Two side plates, 10 mm thick and 186 mm apart inside, hang a gear motor under a table's lift frame, and a chain pulls the motor along the lane with 1.7 kN, square to these plates and 287 mm below the frame's underside. Two stiffeners per table, 80 a year, are to keep the plates from swaying; they stand 77 mm apart across the lane, the outer one under a frame rail and the inner one under a cross member, which covers only the last 75 mm of its top edge, beside one side plate, and the chain runs 204 mm outward of the inner one. The motor's plate joins the side plates 377 mm below the frame, and the gear unit, which slides in from behind, reaches up to 219 mm below it.

Left alone, the two side plates would bend like leaf springs over the 377 mm between frame and motor plate. Each stiffener is a flat plate that fills the 186 mm between them and reaches 192 mm down from the frame. That leaves 185 mm free, and since sway grows with the cube of that length, it drops to about an eighth. The lower edge stays 27 mm above the gear unit, so the motor can still be slid in.

The chain pulls well outside both webs and so twists the pair. The outer one takes 1700 × 204 / 77 = 4.5 kN. At its top that bends a 6 mm plate with 4500 × 287 / (6 × 186² / 6) = 37 N/mm², even without help from the side plates. S235 bears that with plenty in hand. The inner one takes less, 4.5 − 1.7 = 2.8 kN, but the frame holds only 75 mm of its top edge. Without help from the side plates that gives 2800 × 287 / (6 × 75² / 6) = 143 N/mm². S235 yields at 235, so this holds too, by a factor of 1.6.

The web is a plain rectangle with no holes, laser cut from sheet. It is welded to both side plates and to the frame above, then painted with the frame.

The model, in OpenSCAD:

```openscad
// Cradle web. Its lower edge lies on z = 0, and the frame's underside on z = 192.

$fn = 96;

FINGER_GAP = 25;  // ISO 13854: what a closing gap leaves for a finger
BASE_TOP = 534;
LIFT_BODY_H = 57;
ROD_SOCKET = [40, 18, 2];  // takes the rod's flats, and holds it while its screw is tightened
LIFT_ROD_OUT = FINGER_GAP + ROD_SOCKET[2];
CYLINDER_PLATE = [140, 75, 6];
ROD_PLATE = [155, 75, 10];
CYLINDER_Z = BASE_TOP + CYLINDER_PLATE[2];
ROD_PLATE_Z = CYLINDER_Z + LIFT_BODY_H + LIFT_ROD_OUT - ROD_SOCKET[2];
LIFT_UNDER = ROD_PLATE_Z + ROD_PLATE[2];
MOTOR_PLATE = [186, 170, 12];
WEB_T = 6;
WEB_Z = 440;

module web() {
    translate([-MOTOR_PLATE[0] / 2, -WEB_T / 2, 0])
        cube([MOTOR_PLATE[0], WEB_T, LIFT_UNDER - WEB_Z]);
}

web();
```
